Inside a hydraulic breaker, a control spool shuttles in a bore that opens at the body's top face. Close that bore.

Depths are from the top face. A recess 32 mm across goes down to 19 mm. From 35 to 47 mm the bore is 24 mm and has a lead-in for a seal. Between 19 and 35 mm the iron body can be machined to suit you, up to 30 mm across. The spool rises to 49 mm. A neighbouring flange, fitted later, covers part of the recess with its underside at 15 mm.

The oil reaches 16 MPa, and the body shakes with every blow, so the closure mustn't work loose. It has to come out for service without special machines. 100 a year.

Pressure pushes the cap out with 16 MPa × 452 mm² = 7.2 kN. A screwed plug carries that in little room, so I turn it from 42CrMo4 with an M28 × 1.5 thread, 7.5 mm long.

Its head, 31 mm across and 3 mm thick, seats on the recess floor and ends at 16 mm. The neighbouring flange then lies 1 mm above it, so the cap can't back out even if it loosens. Two 5 mm holes take a pin spanner.

Below the thread, a pilot enters the 24 mm bore and ends at 45 mm, 4 mm short of the raised spool. It carries one O-ring in a groove 4 mm wide.

The pilot has 0.1 mm of play in the bore, and there is no back-up ring. At 16 MPa the O-ring may creep into that gap. This is the cap's weak spot, and has to be tested.

The model, in CadQuery:

```python
"""Spool cap. Screwed into the body; the neighbouring flange overlaps its head, so it can't back out.

z is the depth from the body's top face, so the cap is drawn head down.
"""

import cadquery as cq

CAP_HEAD = (31, 3)
CAP_RECESS = (32, 19)
CAP_THREAD = 28
CAP_THREAD_L = 7.5
SPOOL_BORES = [(24, 47), (22, 112), (20, 141), (14, 158)]  # cap, sleeve, collar, stem
EDGE = 0.5


def groove(radius, floor, start, width):
    return [(radius, start), (floor, start), (floor, start + width), (radius, start + width)]


RING_DEPTH = 2.4
CAP_RING = 41
CAP_TOP, CAP_END = CAP_RECESS[1] - CAP_HEAD[1], SPOOL_BORES[0][1] - 2
SPANNER_HOLE_D, SPANNER_HOLE_DEPTH = 5, 5


def spool_cap_section():
    head, seat, r = CAP_HEAD[0] / 2, CAP_RECESS[1], CAP_THREAD / 2
    bore_d = SPOOL_BORES[0][0]
    pilot, run_out = (bore_d - 0.1) / 2, seat + 3 + CAP_THREAD_L
    return [
        (0, CAP_TOP),
        (head - EDGE, CAP_TOP),
        (head, CAP_TOP + EDGE),
        (head, seat),
        (r - 1.2, seat),
        (r - 1.2, seat + 3),
        (r, seat + 3),
        (r, run_out),
        (pilot, run_out + 2),
        *groove(pilot, bore_d / 2 - RING_DEPTH, CAP_RING - 2, 4),
        (pilot, CAP_END - EDGE),
        (pilot - EDGE, CAP_END),
        (0, CAP_END),
    ]


cap = cq.Workplane("XZ").polyline(spool_cap_section()).close().revolve(360, (0, 0), (0, 1))

spanner_hole = (
    cq.Workplane("XZ")
    .polyline([
        (0, CAP_TOP),
        (SPANNER_HOLE_D / 2, CAP_TOP),
        (SPANNER_HOLE_D / 2, CAP_TOP + SPANNER_HOLE_DEPTH),
        (0, CAP_TOP + SPANNER_HOLE_DEPTH + 0.3 * SPANNER_HOLE_D),
    ])
    .close()
    .revolve(360, (0, 0), (0, 1))
)

result = cap.cut(spanner_hole.translate((8, 0, 0))).cut(spanner_hole.translate((-8, 0, 0)))
```
